Between a robot's wrist and the saddle it turns, a slip ring lies open. Close that gap.

- Datum: the back face of the turning tool flange, on its axis; forward is toward the saddle.
- Tool flange: 200 mm across, from 0 to 18 forward. Two M4 threads in its rim, 9 forward, at 15° and 195°.
- Slip ring: 227 mm across, from 26 to 5 behind. Its rear half stands still while the flange turns ±350°.
- The wrist's fixed cover ends 50 behind, 236 mm across. Its outline should carry on.
- A 7 mm cable leaves the slip ring forward at 110 mm radius, at 180°.
- The rider's legs and clothing are close by. Wiped daily.
- 10 a year.

It has to turn with the saddle and pass close over a part that doesn't. So it grips the tool flange and reaches back over the slip ring like a sleeve, touching nothing else.

Printed in PA12 it has 4 mm walls. The front fits the 200 mm flange with 0.25 mm of radial play and is held by two M4 screws in its rim. Behind the flange it steps out to 238 mm outside and 230 mm inside, which clears the slip ring by 1.5 mm all round.

It starts 48 mm behind the datum. That leaves a 2 mm slit to the fixed cover, too narrow for a finger, and the two outlines differ by only 1 mm in radius. The front end stops 2 mm short of the flange's face, so it never gets between flange and saddle.

A 10 mm hole through the step lets the cable out. Two shallow grooves mark the outside, and nothing stands out of the sleeve. Latch-shaped blocks would hold nothing, and their square edges, 4 to 6 mm out, could catch clothing and would be hard to wipe round.

The part in CadQuery (millimetres):

```python
"""Collar ring. Z points forward along the flange's axis; the brief's datum lies at z = 250."""

import cadquery as cq


def spread(count, first=0):
    return tuple(first + k * 360 / count for k in range(count))


CLEAR = {3: 3.4, 4: 4.5, 5: 5.5, 6: 6.6, 8: 9, 10: 11, 12: 13.5, 16: 17.5, 20: 22}
FLANGE_GEAR_BACK = 50
BLOCK_FRONT = 200
RING_INLET = 110
TOOL_D = 200
RING_SPAN = (202, 266)
COLLAR_RING_R = 119


def turned(profile):
    """A round body about Z through corners (radius, z)."""
    return cq.Workplane("XZ").polyline(profile).close().revolve(360, (0, 0), (0, 1))


TOOL_BACK = BLOCK_FRONT + FLANGE_GEAR_BACK
RING_SCREWS = spread(2, 15)

(start, end), r, grip = RING_SPAN, COLLAR_RING_R, TOOL_D / 2 + 0.25
grooves = [p for z in (start + 10, start + 21) for p in ((r, z), (r - 1.5, z + 1), (r - 1.5, z + 2), (r, z + 3))]
ring = turned([
    (r - 4, start), (r - 1, start), (r, start + 1),
    *grooves,
    (r, TOOL_BACK), (grip + 4, TOOL_BACK + 3), (grip + 4, end),
    (grip, end), (grip, TOOL_BACK - 1), (r - 4, TOOL_BACK - 4),
])

screw_z = TOOL_BACK + 9
screw = (
    cq.Workplane("YZ", origin=(TOOL_D / 2 - 1, 0, screw_z)).circle(CLEAR[4] / 2).extrude(6)
    .union(cq.Workplane("YZ", origin=(TOOL_D / 2 + 4, 0, screw_z)).circle(8.5 / 2).extrude(2))
)
for a in RING_SCREWS:
    ring = ring.cut(screw.rotate((0, 0, 0), (0, 0, 1), a))

# for the saddle's cable
cable = cq.Workplane("XY", origin=(-RING_INLET, 0, TOOL_BACK - 8)).circle(10 / 2).extrude(12)
result = ring.cut(cable)
```
